Design the tub that carries a tracked pool-cleaning robot; 1,500 a year. Millimetres: x across, y forward, z above the pool floor.

- Stub axles, M10 shanks: y ±132.3, z 71, shoulders at x ±194. The rear pair shifts 2 each way.
- Tracks: x ±196 to ±234, tops at z 142.
- Motor box, lowered in: screws at x ±132, y −78 and 8, feet at z 26. Its 30 mm shaft noses (x ±164, y 56.1, z 71) must be located to the front axles.
- Filter inlets: 134 × 23, y −166.5 and 134.5, z 135.
- Deck screws: (±239, −219), (±233, 222), z 195.
- Side cover screws (y, z): (−181, 212), (29, 196), (171, 183) at x ±266; (−48, 86), (28, 55) at x ±212.
- Bumper screws (x, y, z): front (±60, 204.5, 246), (±212, 238, 186); rear (±120, −260, 244), (±225, −260, 244). Load 350 N.
- M6 hauling eyes: (±98, −247), z 190; 330 N rearward each.
- Pinions: 19 mm hubs, through the tub's sides at y 56.1, z 71.
- Lid's hinge arms: x ±114, pins at y 192, z 213; they swing over the front wall.
- Clamps of the 15 mm cable: screws at x −66 and −46, y −248 and −222, z 210.
- Trim weight: M4 screws at (±20, 196, 99).

Chlorinated water floods it and must drain.

One piece must hold axles, motor box and bumpers in line, so I mould it in ABS with 4 mm walls; slides form the bosses and slots in its sides.

The tub is 371 mm wide at its floor, to stand between the tracks, and spreads to 515 mm above z 152, where the deck needs its screws and the covers their upper ones. Each axle seats on a gusseted boss, 18 mm across in front and 22 × 18 mm behind. The rear holes are slots, 4 mm longer than wide. Ribs inside guide what holds and shifts the M10 shanks.

Two upright forks, open at the top, take the shaft noses as the box is lowered in. They set the gear centres directly from the front axles.

Each inlet is a chimney that rises from a slot in the floor and tapers by 0.6° a side for the core. Paired gussets stand behind the rear bumper's tabs, and ribbed bosses carry the hauling eyes. Inside corners between walls have 2 mm rounds. Slots in floor and walls drain the tub. The floor ribs part it into fifteen cells, and each has a 40 × 5 mm floor slot. Slots at x ±135 and y −145, −30, 75 and 140 alone would miss seven: the five along the middle and, on each side, the one from y −120 to −50. Those would hold water 6 mm deep, about 0.4 litre in all. Round holes drain the small pockets that other ribs close off: two of 6 mm between each fork and the tub's side, and one of 4 mm beside each hauling eye's boss.

CAD program (CadQuery, mm):

```python
"""Chassis."""

import math
import cadquery as cq

WALL = 3
DRAFT = 1
ROOT = 2
BOSS, PILOT, CLEAR = 8.6, 3.3, 4.6  # for 4.2 mm thread-forming screws
GRIP_BACK = 207.5
GRIP_SCREWS = [(-60, 246), (60, 246)]
GRIP_RIBS = (9, 26, 43, 60)
DECK_SCREWS = [(x * s, y) for x, y in ((239, -219), (233, 222)) for s in (-1, 1)]
DECK_POST_Z = 195
COVER_X = 266  # inner rim of the side covers
HIGH_SCREWS = [(-181, 212), (29, 196), (171, 183)]
LOW_SCREWS = [(-48, 86), (28, 55)]
LOW_POST_X = 212
NOSE_SCREWS = [(-212, 186), (212, 186)]
TAIL_SCREWS = [(x, 244) for x in (-225, -120, 120, 225)]
TAIL_GUSSET = [(-259, 176), (-228, 176), (-236, 222), (-251, 250), (-259, 250)]
TUB_WALL = 4
FLOOR_Z, SHELF_Z, LEDGE_Z, RIM_Z = 22, 152, 190, 222
TUB_SIDE = [(188.5, FLOOR_Z, 10), (-189, FLOOR_Z, 10), (-190.4, 100, 30), (-255, 236), (-256, 300), (193.4, 300)]
TUB_LEDGE = [(-200, LEDGE_Z), (-259, LEDGE_Z, 6), (-261, 300), (-200, 300)]
LEDGE_CORNER = [(112, -259, 189), (258, -260, 218), (258, -234, 189)]  # the facet that takes the ledge's corner off
TUB_FRONT = [(185.5, FLOOR_Z, 10), (187.7, SHELF_Z - 1.3, 5), (257.5, SHELF_Z, 6), (260, 290)]
WING_X, WING_Y = (197, 253), 238
TAIL_WALL_Y = -260  # outer face of the tabs that carry the rear bumper
EYE_X, EYE_Y = 98, -247
EYE_TOP = 213
WEIGHT_SCREWS = [(-20, 99), (20, 99)]
PANEL_Y = 196  # raised middle of the front wall
CLAMP_XS, CLAMP_Y, CLAMP_Z, CLAMP_FOOT, CLAMP_PITCH = (-66, -46), -235, 210, 145, 26
CLAMP_BITE = 2  # of the rib under the cable into its jacket
BELT_PITCH = 9.8
BELT_SPAN = 27
AXLE_Y = BELT_PITCH * BELT_SPAN / 2
AXLE_Z = 71
AXLE_SEAT = 194
AXLE_PAD, AXLE_HOLE = 182, 10.2  # inner seat of the axle's plate or cam
PLATE_W = 32
TAKE_UP = 2
MODULE = 2
PINION_TEETH, RING_TEETH = 20, 56
MESH_ROOM = 0.2  # the pinion stands so much further off, for the scatter of the mouldings
MOTOR_Y = AXLE_Y - MODULE * (PINION_TEETH + RING_TEETH) / 2 - MESH_ROOM
FILTER_Y = -16
BOWL_Z = 135
INLET_Y, INLET_SIZE = 150.5, (134, 23, 6)
BOX_Z = 32
BOX_FEET = [(x, y) for x in (-132, 132) for y in (-78, 8)]
HOUSING_FACE = 162.5
HOUSING_TO = 165.7
HOUSING_NOSE = 30
CABLE_D = 15
FLAT = cq.Plane.XY()
SIDE = cq.Plane.YZ()  # sketched in y and z, extruded along x
NOSE = cq.Plane(origin=(0, 0, 0), xDir=(-1, 0, 0), normal=(0, 1, 0))  # sketched in -x and z, extruded along y


def slope(degrees):
    return math.tan(math.radians(degrees))


def polar(radius, degrees):
    return radius * math.cos(math.radians(degrees)), radius * math.sin(math.radians(degrees))


def both(half):
    """The corners of a symmetric outline from those of its right half."""
    return [*half, *((-u, *rest) for u, *rest in reversed(half))]


def rect(width, height, radius=0, at=(0, 0)):
    return [(at[0] + i * width / 2, at[1] + j * height / 2, radius) for i, j in ((-1, -1), (1, -1), (1, 1), (-1, 1))]


def span(u0, u1, v0, v1, radius=0):
    return rect(abs(u1 - u0), abs(v1 - v0), radius, ((u0 + u1) / 2, (v0 + v1) / 2))


def moved_in(points, inset):
    """Each corner of a closed polygon after its sides have moved in, with its two directions and its turn (positive if convex)."""
    hand = math.copysign(1, sum(a.cross(b).z for a, b in zip(points, points[1:] + points[:1])))
    for before, point, after in zip(points[-1:] + points[:-1], points, points[1:] + points[:1]):
        a, b = (point - before).normalized(), (after - point).normalized()
        shift = cq.Vector(-a.y - b.y, a.x + b.x) * (hand * inset / (1 + a.dot(b)))
        yield point + shift, a, b, hand * math.atan2(a.cross(b).z, a.dot(b))


def outline(corners, inset=0.0):
    """A closed wire through corners (u, v) or (u, v, radius), moved in by inset."""
    rounds = []
    for corner, (point, a, b, turn) in zip(corners, moved_in([cq.Vector(c[0], c[1]) for c in corners], inset)):
        radius = max(corner[2] - inset * math.copysign(1, turn), 0.3) if corner[2:] and corner[2] else 0
        reach = radius * math.tan(abs(turn) / 2)
        rounds.append((point - a * reach, a, point + b * reach))
    edges = []
    for (start, way, end), (following, _, _) in zip(rounds, rounds[1:] + rounds[:1]):
        if (end - start).Length > 1e-6:
            edges.append(cq.Edge.makeTangentArc(start, way, end))
        if (following - end).Length > 1e-6:
            edges.append(cq.Edge.makeLine(end, following))
    return cq.Wire.assembleEdges(edges)


def prism(corners, z0, z1, draft=0.0, inset=0.0, on=FLAT):
    """An outline extruded from z0 to z1; its sides lean in by draft on the way."""
    foot = outline(corners, inset).moved(cq.Location(on) * cq.Location((0, 0, z0)))
    if not draft:
        return cq.Solid.extrudeLinear(foot, [], on.zDir * (z1 - z0))
    head = outline(corners, inset + abs(z1 - z0) * slope(draft)).moved(cq.Location(on) * cq.Location((0, 0, z1)))
    return cq.Solid.makeLoft([foot, head], True)


def turned(profile, at=(0, 0), on=FLAT):
    """A profile of corners (r, z) revolved about the normal of a plane."""
    section = outline(profile).moved(cq.Location(cq.Plane.XZ()))
    solid = cq.Solid.revolve(section, [], 360, cq.Vector(0, 0, 0), cq.Vector(0, 0, 1))
    return solid.moved(cq.Location(on) * cq.Location((at[0], at[1], 0)))


def post(d, z0, z1, at=(0, 0), draft=0.0, on=FLAT):
    """A round boss or hole: d across at z0, narrowing by draft toward z1."""
    return turned([(0, z0), (d / 2, z0), (d / 2 - abs(z1 - z0) * slope(draft), z1), (0, z1)], at, on)


def pilot(mouth, floor, at=(0, 0), on=FLAT, d=PILOT):
    """The cored hole of a thread-forming screw."""
    return post(d + 0.05, mouth, floor, at, 0.55, on)


def rib(a, b, tip, root, width=2.0, on=FLAT):
    """A rib from a to b, width thick at its tip and thicker toward its root."""
    a, b = cq.Vector(*a), cq.Vector(*b)
    along = (b - a).normalized()
    across = cq.Vector(-along.y, along.x) * (width / 2)
    return prism([(p.x, p.y) for p in (a - across, b - across, b + across, a + across)], tip, root, -0.6, on=on)


def gusset(profile, x, tip, root, width=2.0):
    """A rib at x with an outline in y and z, width thick at the height tip and thicker toward root."""
    return prism(profile, x - 5, x + 5, on=SIDE).intersect(rib((x, -320), (x, 320), tip, root, width))


def seat(d, floor, mouth, at=(0, 0), lead=0.6, on=FLAT):
    """A bore with a lead-in at its mouth."""
    way = math.copysign(1, mouth - floor)
    return turned([(0, floor), (d / 2, floor), (d / 2, mouth - way * lead), (d / 2 + lead * slope(30), mouth), (0, mouth)], at, on)


def mirrored(shapes):
    """The shapes and their mirror images on the other side of the robot."""
    return [*shapes, *(shape.mirror("YZ") for shape in shapes)]


def bodies(shapes):
    """A workplane that holds the shapes."""
    return cq.Workplane().newObject(shapes)


def creases(solid, inward=True):
    """The sharp edges of a solid: those of its inside corners, or of its outside ones."""
    sharp = []
    for edge in solid.Edges():
        middle = edge.positionAt(0.5)
        a, *b = [face.normalAt(middle) for face in edge.ancestors(solid, "Face")]
        if b and math.degrees(a.getAngle(b[0])) > 25 and solid.isInside(middle + (a - b[0]).normalized() * 0.1) == inward:
            sharp.append(edge)
    return sharp


def blended(body, radius):
    """A body with its inside corners rounded."""
    solid = body.Solids()[0]
    return solid.fillet(radius, creases(solid))


def outside_of(body):
    return prism(rect(700, 700), 0, 420).cut(body)


def tub_blocks(inset=0.0):
    """What the chassis is made up of: a tub that is narrow between the tracks and wide above them, its ledge, two wings toward the nose, a raised panel in front and a belly behind."""
    a, b, c = (cq.Vector(*p) for p in LEDGE_CORNER)
    corner = prism(rect(900, 900), -inset, 200, on=cq.Plane(origin=a, normal=(c - a).cross(b - a)))
    width = prism(both(TUB_FRONT), -300, 300, inset=inset, on=NOSE)
    return [
        prism(TUB_SIDE, -300, 300, inset=inset, on=SIDE).intersect(width),
        prism(TUB_LEDGE, -300, 300, inset=inset, on=SIDE).cut(*mirrored([corner])).intersect(width),
        *mirrored([prism(span(*WING_X, 160, WING_Y - 0.6, 8), SHELF_Z + 4 + inset, 280, -DRAFT, inset)]),
        prism(both([(92, 170), (92, 186), (82, PANEL_Y - 1.3)]), FLOOR_Z + 14 + inset, 280, -DRAFT, inset),
        prism([(-180, 86), (-192.5, 99, 20), (-238, 184, 6), (-239, 215), (-180, 215)], -110, 110, inset=inset, on=SIDE).intersect(
            prism(both([(104.7, -170), (72, -245)]), 60, 240, inset=inset)
        ),
    ]


def tub(inset=0.0):
    """The chassis as a solid."""
    return bodies(tub_blocks(inset)).combine().val()


def tub_room():
    """The inside of the chassis, round in the corners of its walls."""
    rooms = []
    for block in tub_blocks(TUB_WALL):
        solid = block.Solids()[0]
        edges = [edge for edge in creases(solid, False) if min(edge.startPoint().z, edge.endPoint().z) < LEDGE_Z + 15]
        rooms.append(solid.fillet(ROOT, edges))
    return bodies(rooms).combine().val()


def above_rim():
    """What is left off the top of the tub: it falls toward the nose, and is cut low where the hinge arms swing."""
    top = prism([(-300, RIM_Z), (150, RIM_Z), (186, 197), (300, 197), (300, 330), (-300, 330)], -300, 300, on=SIDE)
    return top.fuse(*mirrored([prism([(96, 180), (182, 180), (186, 230), (92, 230)], 170, 210, on=NOSE)]))


def chimney(end, inset=0.0):
    """The intake that rises from a slot in the floor to one inlet of the filter; inset from its bore."""
    return prism(rect(*INLET_SIZE, (0, FILTER_Y + end * INLET_Y)), BOWL_Z + (inset >= 0), FLOOR_Z + (1 if inset < 0 else -1), -0.6, inset)


def chimney_wall(end):
    """An intake, with the round at its foot."""
    foot = prism(rect(*INLET_SIZE, (0, FILTER_Y + end * INLET_Y)), FLOOR_Z + TUB_WALL, FLOOR_Z + WALL, inset=-6.4)
    shaft = chimney(end, -WALL).intersect(prism(rect(700, 700), FLOOR_Z + WALL, 420))
    return blended(shaft.fuse(foot).clean(), ROOT).cut(chimney(end))


GRIP_TAB_Y = PANEL_Y - 2.5
CLAMP_SCREWS = [(x, CLAMP_Y + s * CLAMP_PITCH / 2) for x in CLAMP_XS for s in (-1, 1)]
TALL_POSTS = [(DECK_POST_Z, at) for at in DECK_SCREWS] + [(CLAMP_Z, at) for at in CLAMP_SCREWS]


def fork():
    """Takes a shaft nose of the motor box, and so sets the pinion's distance from the front axle"""
    x, half, top = (HOUSING_FACE + HOUSING_TO) / 2 + 0.3, HOUSING_NOSE / 2, AXLE_Z + 10
    notch = both([(half + 3.5, top + 1), (half + 0.12, top - 4), (half - 0.08, AXLE_Z - half - 0.3, half - 0.2)])
    web = rib((x, MOTOR_Y - 27), (x, MOTOR_Y + 27), top, FLOOR_Z, 2.8).cut(prism([(MOTOR_Y + y, *rest) for y, *rest in notch], 155, 175, on=SIDE))
    return [web, *(rib((x, MOTOR_Y + s * 26), (190, MOTOR_Y + s * 26), top, FLOOR_Z) for s in (-1, 1))]


floor = FLOOR_Z + TUB_WALL
rear, front = axles = [(s * AXLE_Y, AXLE_Z) for s in (-1, 1)]
eye_rib = [(-259, 176), (-224, 176), (-224, LEDGE_Z), (EYE_Y + 7, EYE_TOP - 1), (-259, EYE_TOP - 1)]
inside = (
    bodies([post(BOSS + 0.6, DECK_POST_Z, SHELF_Z, at, -0.6) for at in DECK_SCREWS])
    .combine()
    .union(bodies(
        [post(BOSS, CLAMP_Z, CLAMP_FOOT, at, -0.6) for at in CLAMP_SCREWS]
        + [rib((x, CLAMP_Y - 10), (x, CLAMP_Y + 10), CLAMP_Z - CABLE_D / 2 - 0.5 + CLAMP_BITE, CLAMP_FOOT, 2.4) for x in CLAMP_XS]
    ))
    .union(bodies(
        [rib((-186, y), (186, y), BOX_Z, FLOOR_Z) for y in (-120, -50, 50, 106)]
        + [rib((x, -190), (x, 190), BOX_Z, FLOOR_Z) for x in (-90, 90)]
    ))
    .union(bodies(mirrored([rib((168, y), (190, y), SHELF_Z - 10, FLOOR_Z, 1.4) for y in (-166, -98, 166)])))
    .union(bodies(mirrored([prism(span(y - PLATE_W / 2 - 1, y + PLATE_W / 2 + 1, z - PLATE_W / 2, z + 26), AXLE_PAD, 186, on=SIDE) for y, z in axles])))
    .union(bodies(mirrored([
        rib((174, y + s * (PLATE_W / 2 + 1.3)), (190, y + s * (PLATE_W / 2 + 1.3)), z + 7, FLOOR_Z) for y, z in axles for s in (-1, 1)
    ])))  # guides of axle plates and cams
    .union(bodies(mirrored([rib((174, AXLE_Y), (190, AXLE_Y), AXLE_Z - PLATE_W / 2, FLOOR_Z), *fork()])))
    .union(bodies([gusset(TAIL_GUSSET, x + s * 7, 252, 176, 2.4) for x, _ in TAIL_SCREWS for s in (-1, 1)]))  # the rear grip hangs on these
    .union(bodies(mirrored([
        post(13, EYE_TOP, LEDGE_Z, (EYE_X, EYE_Y), -0.6),
        gusset(eye_rib, EYE_X, EYE_TOP, 176, 2.8),
        rib((EYE_X - 18, EYE_Y), (TAIL_SCREWS[2][0] - 7, EYE_Y), EYE_TOP - 1, LEDGE_Z, 2.4),
    ])))  # bosses of the lifting eyes
    .union(bodies(
        [prism(rect(12, 14, 0, at), PANEL_Y - 4.5, PANEL_Y, on=NOSE) for at in WEIGHT_SCREWS]
        + [prism(rect(9, 9, 0, at), WING_Y - 4.2, WING_Y, on=NOSE) for at in NOSE_SCREWS]
    ))
    .cut(bodies([outside_of(tub(TUB_WALL / 2))]))
)
outside = (
    bodies([
        post(18, AXLE_SEAT, 185, front, -DRAFT, SIDE),
        prism(rect(18 + 2 * TAKE_UP, 18, 8.9, rear), AXLE_SEAT, 185, -DRAFT, on=SIDE),
    ])  # axle bosses with their gussets
    .combine()
    .union(bodies([
        rib((y + u, z + v), (y + 4 * u, z + 4 * v), AXLE_SEAT - 1, 185, 2.4, SIDE)
        for y, z in axles
        for u, v in (polar(8, a) for a in range(0, 360, 60))
    ]))
    .union(bodies(
        [post(BOSS, COVER_X, 256.5, at, -DRAFT, SIDE) for at in HIGH_SCREWS]
        + [post(BOSS, LOW_POST_X, 185, at, -0.6, SIDE) for at in LOW_SCREWS]
    ))
)
grip_tab = prism(both([(72, 196), (66, 256, 6)]), GRIP_TAB_Y - 1, GRIP_TAB_Y + 6, on=NOSE).intersect(
    prism([(GRIP_TAB_Y + 0.3, 196), (GRIP_TAB_Y + 4.1, 196), (GRIP_TAB_Y + 4.1, 260), (GRIP_TAB_Y + 1.1, 260)], -80, 80, on=SIDE)
)
tabs = (
    cq.Workplane(obj=grip_tab)
    .union(bodies([post(BOSS, GRIP_BACK - WALL, GRIP_TAB_Y + 3, at, -DRAFT, NOSE) for at in GRIP_SCREWS]))
    .union(bodies(mirrored([rib((x, 170), (x, 254), GRIP_BACK - WALL, GRIP_TAB_Y + 1.2, 2.2, NOSE) for x in GRIP_RIBS])))  # the grip is screwed against these ribs
    .union(bodies([
        prism(both([(14, RIM_Z - 1), (8, z + 8, 6)]), TAIL_WALL_Y + WALL, TAIL_WALL_Y, on=NOSE).moved(cq.Location((x, 0, 0))) for x, z in TAIL_SCREWS
    ]))
)
holes = [seat(AXLE_HOLE, 180, AXLE_SEAT, front, on=SIDE), prism(rect(AXLE_HOLE + 2 * TAKE_UP, AXLE_HOLE, AXLE_HOLE / 2, rear), 180, 200, on=SIDE)]
holes += [post(22, 180, 200, (MOTOR_Y, AXLE_Z), on=SIDE), *(post(6, FLOOR_Z - 1, floor + 1, (172, MOTOR_Y + y)) for y in (-16, 10))]  # the pinion's hub runs clear of the wall
holes += [pilot(COVER_X, 250, at, SIDE) for at in HIGH_SCREWS] + [pilot(LOW_POST_X, 187, at, SIDE) for at in LOW_SCREWS]
holes += [post(6.3, LEDGE_Z, EYE_TOP, (EYE_X, EYE_Y), -0.55), post(4, LEDGE_Z - 1, LEDGE_Z + 5, (EYE_X + 10.5, EYE_Y - 5))]  # the second drains the pocket beside the boss
holes += [prism(rect(5, 11, 0, (-x, 80)), 180, 205, on=NOSE) for x in range(4, 60, 9)] + [prism(rect(14, 7, 0, (-42, 94)), 188, 205, on=NOSE)]  # drain slots
holes += [prism(rect(w, 6, 0, (-x, z)), 183, 200, on=NOSE) for x, z, w in ((112, 88, 12), (160, 86, 5))]
holes += [prism(rect(w, 5, 0, (-x, z)), -184, -200, on=NOSE) for x, z, w in ((40, 74, 12), (108, 80, 12), (160, 78, 8))] + [post(6, -184, -215, (-16, 104), on=NOSE)]
holes += [prism(rect(40, 5, 2, (135, y)), FLOOR_Z - 1, floor + 1) for y in (-145, -100, -30, 75, 140)]  # one in each cell between the floor ribs
middle_slots = [prism(rect(40, 5, 2, (0, y)), FLOOR_Z - 1, floor + 1) for y in (-135, -85, 0, 78, 168)]
screw_holes = [pilot(top, top - 16, at) for top, at in TALL_POSTS] + [post(6, CLAMP_FOOT, top - 18.5, at, 0.6) for top, at in TALL_POSTS if at[1] > -240]  # tall posts are cored from below
screw_holes += [post(CLEAR + 0.4, FLOOR_Z - 1, floor + 1, at) for at in BOX_FEET] + [pilot(GRIP_BACK - WALL, 190, at, NOSE) for at in GRIP_SCREWS]
screw_holes += [post(CLEAR, y - 7, y + 7, at, on=NOSE) for y, places in ((WING_Y, NOSE_SCREWS), (TAIL_WALL_Y, TAIL_SCREWS), (PANEL_Y, WEIGHT_SCREWS)) for at in places]
chassis = (
    cq.Workplane(obj=blended(tub(), ROOT))
    .cut(bodies([tub_room(), above_rim(), *(chimney(end) for end in (-1, 1))]))
    .union(bodies([inside.val(), *mirrored([outside.val()]), tabs.val(), *(chimney_wall(end) for end in (-1, 1))]))
    .cut(bodies(mirrored(holes) + middle_slots + screw_holes))
)

result = chassis
```
